This is the floor of a small two-wheeled robot, and it carries a 125 g battery box. Measure from the middle, x along the axle, y to the rear. Two upright plates, 3.2 mm thick, hook into it at x = ±41, y = ±30.2. Two skids hook in at x = 0, y = ±54.5, each with a key 3.2 mm long, 9.5 mm nearer the middle. All hooks need slots 11 mm long in y and catch 3.5 mm beyond their shoulders. Gearbox noses 22.4 mm wide in y pass through from x = ±42.6 outward. The box, 64 x 68 mm, is centred at y = 8 on two 20 mm square pads at x = ±21; a finger from below must peel it off. The tyres' inner faces are at x = ±66.5. A skid may strike a sill with 5 N. Indoor use; 3,000 a year.

The hooks catch at 3.5 mm, so 3.2 mm ABS sheet fits with 0.3 mm to spare. The plate has only openings, which suits laser cutting.

The load is small: 1.25 N in the middle of an 82 mm span bends the weakest section by about 0.04 mm. The outline is an octagon of 121 x 132 mm, which leaves 6 mm to each tyre.

Slots are 3.5 mm wide, for 0.15 mm of play on each side of a plate. The key slots are 3.4 mm long: with only 0.1 mm of play at each end, the keys take a knock before the springy hooks do. The gearbox notches are 22.7 mm wide and open at the edge. A finger slot of 38 x 20 mm lies between the pads and clears each by 1 mm. Four 3.6 mm accessory holes and a spare slot complete it.

The part in FreeCAD (millimetres):

```python
"""Lower deck."""

import FreeCAD as App
import Part
from FreeCAD import Vector

SHEET = 3.2  # 1/8 inch ABS, grained on one face
DECK_W, DECK_L = 121, 132
DECK_END, DECK_SIDE = 60, 79  # straight edges between the cut corners
SPARE_D, SPARE_X, SPARE_Y = 3.6, 12.7, 59.4  # accessory holes
UPRIGHT_X = 41
UPRIGHT_TAB_Y = 30.2
SKID_Y, SKID_SPARE_Y = 54.5, 35.5  # the rear skid mirrors the front one
FINGER_SLOT, FINGER_SLOT_Y = (38, 20), 18  # in the lower deck: a finger lifts the battery box off its tape and slides it back
FIT = 0.15  # play a side in laser-cut slots
SLOT_L, SLOT_W = 11, SHEET + 2 * FIT
KEY_AT = 9.5
KEY_L = 3.2
KEY_PLAY = 0.1
BOX_W = 22.4
BOX_T = 18.6
BOX_X = UPRIGHT_X + SHEET / 2
Z = Vector(0, 0, 1)


def block(x, y, length, width):
    """A box through the sheet, centred on x, y."""
    return Part.makeBox(length, width, SHEET, Vector(x - length / 2, y - width / 2, 0))


def keyed_slot():
    """The slots for a pair of prongs and their key."""
    return Part.makeCompound([
        block(0, 0, SLOT_L, SLOT_W),
        block(KEY_AT, 0, KEY_L + 2 * KEY_PLAY, SLOT_W),
    ])


def finger_slot():
    """The round-ended slot, along y."""
    r = FINGER_SLOT[1] / 2
    h = FINGER_SLOT[0] / 2 - r
    y = FINGER_SLOT_Y
    a, b = Vector(r, y - h, 0), Vector(r, y + h, 0)
    c, d = Vector(-r, y + h, 0), Vector(-r, y - h, 0)
    wire = Part.Wire([
        Part.LineSegment(a, b).toShape(),
        Part.Arc(b, Vector(0, y + h + r, 0), c).toShape(),
        Part.LineSegment(c, d).toShape(),
        Part.Arc(d, Vector(0, y - h - r, 0), a).toShape(),
    ])
    return Part.Face(wire).extrude(Vector(0, 0, SHEET))


def deck_outline():
    """The octagon, the accessory holes and the slots for the uprights."""
    points = [(DECK_END / 2, -DECK_L / 2), (DECK_W / 2, -DECK_SIDE / 2), (DECK_W / 2, DECK_SIDE / 2), (DECK_END / 2, DECK_L / 2),
              (-DECK_END / 2, DECK_L / 2), (-DECK_W / 2, DECK_SIDE / 2), (-DECK_W / 2, -DECK_SIDE / 2), (-DECK_END / 2, -DECK_L / 2)]
    wire = Part.makePolygon([Vector(x, y, 0) for x, y in points + points[:1]])
    octagon = Part.Face(wire).extrude(Vector(0, 0, SHEET))
    octagon = octagon.makeFillet(1, [e for e in octagon.Edges if e.BoundBox.ZLength > SHEET / 2])
    cuts = []
    for i in (-1, 1):
        for j in (-1, 1):
            cuts.append(Part.makeCylinder(SPARE_D / 2, SHEET, Vector(i * SPARE_X, j * SPARE_Y, 0)))
            cuts.append(block(i * UPRIGHT_X, j * UPRIGHT_TAB_Y, SLOT_W, SLOT_L))
    return octagon.cut(cuts)


cuts = []
for angle in (90, 270):
    skid = keyed_slot().rotated(Vector(), Z, 180).translated(Vector(SKID_Y, 0, 0))
    cuts.append(skid.rotated(Vector(), Z, angle))
cuts.append(block(0, -SKID_SPARE_Y, SLOT_W, SLOT_L))
cuts.append(finger_slot())
for side in (-1, 1):
    cuts.append(block(side * (BOX_X + BOX_T), 0, 2 * (BOX_T + FIT), BOX_W + 2 * FIT))  # notches for the gearboxes' noses
deck = deck_outline().cut(cuts)

result = deck
Part.show(result)
```
